- Structural member of a classroom kit robot. One piece is the fixed support of a lifting arm, an identical one is the arm.
- Datum: the member's middle, x along it. Shafts cross it at mid-height, 16 mm above its underside, through two side faces 32 mm apart outside.
- As support: 7.9 mm bushings in both sides at x = -16; a 7.9 mm spigot in the underside at x = 0; another member bolted under x = 64.
- As arm: shaft at x = 48, its hub screwed at x = 40 and 56; gripper brackets on both sides at x = -64; a sensor foot under x = 0.
- Screws are 6-32 (3.5 mm), on 16 mm circles round these points. Heads of 5.7 mm and nuts of 7.9 mm must fit inside.
- Pupils reuse it elsewhere, on a 16 mm grid.
- Load: 1.7 N m bending, in the support. Indoors, handled daily, no sharp edges.
- 10,000 a year.

Shafts need two parallel walls, and screws need access from inside, so I choose an open channel, 32 x 32 mm and 160 mm long. Its last screw holes, 72 mm from the middle, keep 6 mm of metal to the end.

Strength doesn't set the section: 1.7 N m on about 640 mm³, at a full ring of holes, is 2.7 MPa. I take 2 mm aluminium 5052-H32, which bends round a 2 mm inside radius.

All three faces carry the same row: nine 8 mm holes at 16 mm pitch. Every fourth has eight 3.7 mm holes round it, and those halfway between have four. Neighbouring rings also serve the bare holes, such as the arm's shaft at x = 48. At least 2.15 mm stays between holes, more than the sheet's thickness, so they can be punched.

With 123 holes a piece and 10,000 pieces, a progressive die pierces, notches and bends it. The walls' end corners have 2 mm radii. Tumbling takes off the burrs, then it is anodised.

The model, in CadQuery:

```python
"""Channel 160."""

import math
import cadquery as cq

PITCH = 16  # large holes along a piece
BIG_HOLE = 8
SMALL_HOLE = 3.7  # clears a 6-32 UNC screw
RING = 8  # radius of the small holes' circle
SHEET = 2
BEND_R = 2
CORNER_R = 2
CHANNEL = 32
HALF = CHANNEL / 2
MID_CHANNEL = 160


def polar(r, angle):
    return r * math.cos(math.radians(angle)), r * math.sin(math.radians(angle))


def rosette(x, y, count):
    """A large hole with small ones round it, as (x, y, diameter)."""
    ring = [polar(RING, 360 * k / count) for k in range(count)]
    return [(x, y, BIG_HOLE), *((x + u, y + v, SMALL_HOLE) for u, v in ring)]


def channel_holes(length):
    """The pattern of one face: eight small holes at every fourth large one, four halfway between."""
    return [hole for k in range(length // PITCH - 1) for hole in rosette(PITCH * (k + 1) - length / 2, 0, (8, 0, 4, 0)[k % 4])]


def circles(holes, plane="XY"):
    sketch = cq.Workplane(plane).workplane(offset=-HALF)
    for d in (BIG_HOLE, SMALL_HOLE):
        sketch = sketch.pushPoints([(x, y) for x, y, size in holes if size == d]).circle(d / 2)
    return sketch


length = MID_CHANNEL

inside = (
    cq.Workplane("XY")
    .box(length, CHANNEL - 2 * SHEET, CHANNEL)
    .edges("|X and <Z")
    .fillet(BEND_R)
    .translate((0, 0, SHEET))
)

part = (
    cq.Workplane("XY")
    .box(length, CHANNEL, CHANNEL)
    .edges("|X and <Z")
    .fillet(BEND_R + SHEET)
    .cut(inside)
    .edges("|Y and >Z")
    .fillet(CORNER_R)
)

holes = channel_holes(length)
result = (
    part
    .cut(circles(holes, "XZ").extrude(CHANNEL))
    .cut(circles(holes, "XY").extrude(SHEET))
)
```
